This cover closes a hobby servo's gear room and mounts the servo. Millimetres: x from the output axis along the centre plane, z from the product's base.

- Case below: seam z 27.1, outline 40.4×19.8, x −9.9 to 30.5; dowels Ø1.4×2 at x 6.5, y ±8.3. Broken tongues, 0.8 thick, rise 0.7 above the seam with their outer faces 1.0 inside the outline: along both sides from x 8.3 to 25.6, and across the rear within y ±5.4. Thread-forming 2 mm screws reach z 31.6 at x −7.7 and 28.3, y ±7.7.
- To support: bearing Ø10×2.5 from z 36.6 (68 N); Ø1.5 pins up to z 37.8, at x 11 (70 N) and x 20.45 (31 N).
- Gears: x 0, r 8.69, to z 32.7; x 11, r 7.56, z 33.3 to 36.2; x 20.45, r 5.3, to z 32.7, then r 2.8 to z 36.2.
- The shaft's lug, 3 wide, r 7.2, top z 35.9, stops 95° either side of −x: 103 N.
- Grommet holes Ø4.4 on 49×10 about x 10.3, open at the ends; tabs 2.5 to 3 thick.
- Label 9.8×15.2×0.1. Shaft Ø6 passes up at x 0; horn above z 41.

Make 300,000 yearly.

Bearing, pins and stops all load this cover, so it is glass-filled nylon, PA6-GF30, injection moulded and parted at the tabs' underside.

The bearing presses into a 9.96 mm pocket, 0.04 mm tight, with a 1.1 mm collar round its mouth. The pin seats end at z 38.0. Under the general housing top at 38.4 only 0.4 mm would cover them, so a nub and the label pad rise to 38.9. That leaves 0.9 mm over the middle pin, and 0.7 mm over the rear one beneath the label's recess.

Two stop ribs, 1.7 mm thick, are fast to both wall and ceiling, because the lug hits them sideways. One dowel enters a round hole and the other a slot with 0.1 mm more length across the case, so a small error in their spacing doesn't bind.

The tabs are 2.7 mm thick, each with a rib running back to the wall. Screw pilots are 1.7 mm, for threads formed directly in the nylon.

The model, in build123d:

```python
"""Top cover. Gear cover with the mounting tabs; it holds the upper bearing, the pins' upper ends and the stops."""

from math import isclose, radians, tan
from build123d import *

LENGTH, WIDTH, CORNER_R = 40.4, 19.8, 0.8
FRONT = -WIDTH / 2
CENTRE = FRONT + LENGTH / 2
DRAFT, SHOW_DRAFT = 0.5, 2
UPPER_SEAM = 27.1
SHOULDER = 36.4
HOUSING_TOP, HOUSING_W, DRUM_R, HOUSING_BLEND = 38.4, 17.8, 9.7, 2
TAIL_R = 6.2  # the housing ends in a low arc about the rear pin, behind the label pad; its wall faces the rear
PAD_FRONT, PAD_REAR, PAD_TOP, NUB_R = 11.8, 24.8, 38.9, 2.2
PAD_RIM, PAD_RECESS_DEPTH = 1.1, 0.2
RINGS = [(13, 40), (10.2, 40.8)]  # diameter and top of the two steps over the upper bearing
SHOULDER_R, EDGE_R = 0.4, 0.2
LABEL_X = (PAD_FRONT + PAD_REAR) / 2
TAB_SPAN, TAB_W, TAB_T, TAB_R = 54.8, 18.4, 2.7, 1.2
MOUNT_PITCH, MOUNT_D, MOUNT_SLOT = (49, 10), 4.4, 2.6
TAB_RIB_W, TAB_RIB_H, TAB_RIB_R = 1.2, 1.3, 0.4
SCREW_INSET = 2.2
SCREW_PILOT_D = 1.7
SCREW_GRID = (LENGTH - 2 * SCREW_INSET, WIDTH - 2 * SCREW_INSET)
SCREWS = [(CENTRE + i * SCREW_GRID[0] / 2, j * SCREW_GRID[1] / 2) for i in (-1, 1) for j in (-1, 1)]
WALL = 1.1
TOP_WALL = 0.9
ROOF = 1
TOP_POST_R = 1.9
LEAD_IN, INSIDE_R, FLOOR_R = 0.3, 0.3, 0.25
CEILING = HOUSING_TOP - ROOF
DOWEL_X = 6.5
DOWEL_Y = 8.3
DOWEL_D = 1.4
DOWEL_H = 2
DOWEL_BOSS_R = 1.5
DOWELS = [(DOWEL_X, side * DOWEL_Y) for side in (-1, 1)]
FIT = 0.03
GRIP, PIN_GRIP = 0.04, 0.015  # interference of the bearings' seats, and of the pins' at both ends; more would crack the filled nylon
PLAY, END_PLAY, FLOAT = 0.1, 0.1, 0.2  # round other moulded fits, at each face of a gear, and behind what a cover shuts in
TIP_GAP, FACE_GAP = 0.25, 0.6
STAGES = [(0.25, 20, 10, 60, 0.4, 0.2), (0.3, 25, 11, 52, 0.25, 0.2), (0.45, 25, 10, 32, 0.2, 0.1), (0.55, 25, 10, 30, 0.2, 0.1)]
CENTRES = [module * (pinion + wheel) / 2 for module, _, pinion, wheel, _, _ in STAGES]
WHEEL_TIP_R = [module * (wheel / 2 + 1 - shift) for module, _, _, wheel, shift, _ in STAGES]
MIDDLE_X = CENTRES[3]
REAR_X = MIDDLE_X + CENTRES[1]
GEAR1_FACE, GEAR2_FACE, GEAR3_FACE, OUTPUT_FACE = 1, 1.7, 2.9, 5.8
GEAR1_Z = 23
GEAR2_Z = GEAR1_Z + GEAR1_FACE + FACE_GAP
GEAR3_Z = OUTPUT_Z = GEAR2_Z + GEAR2_FACE + FACE_GAP
GEARS_TOP = OUTPUT_Z + OUTPUT_FACE + FACE_GAP + GEAR3_FACE
PIN_D = 1.5
PIN_TOP = 37.8
PIN_CHAMFER = 0.2
PIN_BOSS_R = 1.8
UPPER_BEARING, UPPER_BEARING_Z = (6, 10, 2.5), 36.6
RING_RELIEF = 0.2
UPPER_RELIEF_D = 8.2
SPLINE_TIP = 44.6
SHAFT_HOLE_D = 6.3
LUG_W = 3
STOP_T = 1.7
STOP_FROM_R = 5.2
STOP_ANGLE = 95
ON_BASE = (Align.CENTER, Align.CENTER, Align.MIN)


def level(z):
    return Plane.XY.offset(z)


def lean(height, angle=DRAFT):
    """How far a drafted wall leans over its height."""
    return height * tan(radians(angle))


def footprint(inset=0.0):
    """The case's outline."""
    with BuildSketch() as outline:
        with Locations((CENTRE, 0)):
            RectangleRounded(LENGTH - 2 * inset, WIDTH - 2 * inset, max(CORNER_R - inset, INSIDE_R))
    return outline.sketch


def corners(radius):
    """The four corners of the case, each rounded about its screw."""
    with BuildSketch() as outline:
        with Locations((CENTRE, 0)):
            with GridLocations(SCREW_GRID[0] + 2 * WIDTH, SCREW_GRID[1] + 2 * WIDTH, 2, 2):
                RectangleRounded(2 * (WIDTH + radius), 2 * (WIDTH + radius), radius)
    return outline.sketch


def room(wall, post_r, corner_r=INSIDE_R):
    """The room inside the walls and between the screw posts."""
    with BuildSketch() as outline:
        add(footprint(wall))
        add(corners(post_r), mode=Mode.SUBTRACT)
        fillet([v for v in outline.vertices() if isclose(abs(v.Y), WIDTH / 2 - wall) or isclose(abs(v.X - CENTRE), LENGTH / 2 - wall)], corner_r)
    return outline.sketch


def hollow(outline, depth, draft, floor_r=FLOOR_R):
    """The tool for a drafted hollow with a rounded floor; a negative depth runs down."""
    with BuildPart() as tool:
        extrude(outline, amount=depth, taper=draft)
        fillet(tool.edges().group_by(Axis.Z)[-1 if depth > 0 else 0], floor_r)
    return tool.part


def housing(inset=0.0):
    """The raised gear housing: a drum over the output, a waist over the middle pin and a tail over the rear pin."""
    with BuildSketch() as outline:
        Circle(DRUM_R - inset)
        Rectangle(PAD_REAR - inset, HOUSING_W - 2 * inset, align=(Align.MIN, Align.CENTER))
        fillet(outline.vertices().filter_by_position(Axis.X, 1, DRUM_R), HOUSING_BLEND + inset)
        fillet(outline.vertices().group_by(Axis.X)[-1], SHOULDER_R)
        with Locations((REAR_X, 0)):
            Circle(TAIL_R - inset)
    return outline.sketch


def seat(diameter, depth, lead_in=LEAD_IN, draft=0.0):
    """The tool for a round seat with a lead-in; its mouth is at z = 0 and it runs along +Z."""
    r = diameter / 2
    with BuildPart() as tool:
        with BuildSketch(Plane.XZ):
            Polygon((0, 0), (r + lead_in, 0), (r, lead_in), (r - lean(depth - lead_in, draft), depth), (0, depth), align=None)
        revolve(axis=Axis.Z)
    return tool.part


def gear_room():
    """The tool for the top cover's hollow; it leaves two stops and the dowels' bosses, which are fast to both wall and ceiling"""
    stop_z = OUTPUT_Z + OUTPUT_FACE + FLOAT + LEAD_IN
    with BuildPart() as tool:
        add(hollow(level(UPPER_SEAM) * room(TOP_WALL, TOP_POST_R), SHOULDER - ROOF - UPPER_SEAM, DRAFT))
        add(hollow(level(SHOULDER - 2 * ROOF) * housing(ROOF), CEILING - SHOULDER + 2 * ROOF, DRAFT))
        for side in (-1, 1):
            with BuildSketch(Rot(0, 0, 180 + side * STOP_ANGLE) * level(CEILING)):
                with Locations((STOP_FROM_R, side * (LUG_W + STOP_T) / 2)):
                    Rectangle(WIDTH / 2 - STOP_FROM_R, STOP_T, align=(Align.MIN, Align.CENTER))
            extrude(amount=stop_z - CEILING, taper=DRAFT, mode=Mode.SUBTRACT)
        with Locations(*[(x, y, UPPER_SEAM) for x, y in DOWELS]):
            Cone(DOWEL_BOSS_R, DOWEL_BOSS_R + lean(CEILING - UPPER_SEAM), CEILING - UPPER_SEAM, align=ON_BASE, mode=Mode.SUBTRACT)
    return tool.part


def tabs():
    """Both mounting tabs as one plate, with rounded upper edges and a round-backed rib."""
    with BuildPart() as plate:
        with BuildSketch(level(UPPER_SEAM)):
            with Locations((CENTRE, 0)):
                RectangleRounded(TAB_SPAN, TAB_W, TAB_R)
                with GridLocations(*MOUNT_PITCH, 2, 2):
                    Circle(MOUNT_D / 2, mode=Mode.SUBTRACT)
                with GridLocations(TAB_SPAN, MOUNT_PITCH[1], 2, 2):
                    Rectangle(TAB_SPAN - MOUNT_PITCH[0], MOUNT_SLOT, mode=Mode.SUBTRACT)
        extrude(amount=TAB_T, taper=DRAFT)
        fillet(plate.edges().group_by(Axis.Z)[-1], EDGE_R)
        with BuildSketch(Plane.XZ):
            with Locations((CENTRE, UPPER_SEAM + TAB_T)):
                reach, crest = TAB_SPAN / 2 - 2 * EDGE_R, LENGTH / 2 - ROOF / 2
                Polygon((-reach, -ROOF), (reach, -ROOF), (reach, 0), (crest, TAB_RIB_H), (-crest, TAB_RIB_H), (-reach, 0), align=None)
        rib = extrude(amount=TAB_RIB_W / 2, both=True, mode=Mode.PRIVATE)
        back = rib.edges().filter_by(Axis.Y, reverse=True).filter_by_position(Axis.Z, UPPER_SEAM + TAB_T, SHOULDER)
        add(rib.fillet(TAB_RIB_R, back))
    return plate.part


with BuildPart() as cover:
    extrude(level(UPPER_SEAM) * footprint(), amount=SHOULDER - UPPER_SEAM, taper=DRAFT)
    fillet(cover.edges().group_by(Axis.Z)[-1], SHOULDER_R)
    # Raised gear housing, label pad with its half-round nub and rectangular recess, and the two rings over the bearing
    foot = SHOULDER - SHOULDER_R
    extrude(level(foot) * housing(), amount=HOUSING_TOP - foot, taper=SHOW_DRAFT)
    fillet(cover.edges().group_by(Axis.Z)[-1], EDGE_R)
    with BuildSketch(level(foot)):
        with Locations((PAD_FRONT, 0)):
            RectangleRounded(PAD_REAR - PAD_FRONT, HOUSING_W, SHOULDER_R, align=(Align.MIN, Align.CENTER))
            Circle(NUB_R)
    extrude(amount=PAD_TOP - foot, taper=SHOW_DRAFT)
    fillet(cover.edges().group_by(Axis.Z)[-1], EDGE_R)
    with BuildSketch(level(PAD_TOP)):
        with Locations((LABEL_X, 0)):
            RectangleRounded(PAD_REAR - PAD_FRONT - 2 * PAD_RIM, HOUSING_W - 2 * PAD_RIM, EDGE_R)
    extrude(amount=-PAD_RECESS_DEPTH, taper=SHOW_DRAFT, mode=Mode.SUBTRACT)
    for diameter, top in RINGS:
        with BuildSketch(level(HOUSING_TOP)):
            Circle(diameter / 2)
        extrude(amount=top - HOUSING_TOP, taper=SHOW_DRAFT)
        fillet(cover.edges().group_by(Axis.Z)[-1], EDGE_R)
    # Mounting tabs with open holes, and a rib on each
    add(tabs())
    add(gear_room(), mode=Mode.SUBTRACT)
    # Bearing collar and pin bosses; the rear boss is relieved for gear 3's tips
    _, bearing_d, bearing_w = UPPER_BEARING
    with Locations((0, 0, UPPER_BEARING_Z)):
        Cylinder(bearing_d / 2 + WALL, CEILING - UPPER_BEARING_Z, align=ON_BASE)
    pin_mouth = GEARS_TOP + END_PLAY
    with BuildSketch(level(pin_mouth)):
        with Locations((REAR_X, 0)):
            Circle(PIN_BOSS_R)
        with Locations((MIDDLE_X, 0)):
            Circle(WHEEL_TIP_R[2] + TIP_GAP, mode=Mode.SUBTRACT)
            Circle(PIN_BOSS_R)
    extrude(amount=CEILING - pin_mouth)
    # Pocket that the bearing is pressed into, relieved for its inner ring; push-fit seats for the pins; screw pilots
    with Locations((0, 0, UPPER_BEARING_Z)):
        add(seat(bearing_d - GRIP, bearing_w), mode=Mode.SUBTRACT)
        Cylinder(UPPER_RELIEF_D / 2, bearing_w + RING_RELIEF, align=ON_BASE, mode=Mode.SUBTRACT)
        Cylinder(SHAFT_HOLE_D / 2, SPLINE_TIP - UPPER_BEARING_Z, align=ON_BASE, mode=Mode.SUBTRACT)
    with Locations((MIDDLE_X, 0, pin_mouth), (REAR_X, 0, pin_mouth)):
        add(seat(PIN_D - PIN_GRIP, PIN_TOP + FLOAT - pin_mouth, PIN_CHAMFER), mode=Mode.SUBTRACT)
    with Locations(*[(x, y, UPPER_SEAM) for x, y in SCREWS]):
        add(seat(SCREW_PILOT_D, SHOULDER - WALL - UPPER_SEAM, EDGE_R, DRAFT), mode=Mode.SUBTRACT)
    # The dowels' hole and slot, cored on up their bosses
    with Locations(*[(x, y, UPPER_SEAM) for x, y in DOWELS]):
        add(seat(DOWEL_D + FIT, DOWEL_H + FLOAT, EDGE_R), mode=Mode.SUBTRACT)
        add(seat(DOWEL_D - PLAY, SHOULDER - WALL - UPPER_SEAM, EDGE_R, DRAFT), mode=Mode.SUBTRACT)
    with BuildSketch(level(UPPER_SEAM)):
        with Locations(DOWELS[1]):
            SlotCenterToCenter(PLAY, DOWEL_D + FIT, rotation=90)
    extrude(amount=DOWEL_H + FLOAT, mode=Mode.SUBTRACT)

result = cover.part
```
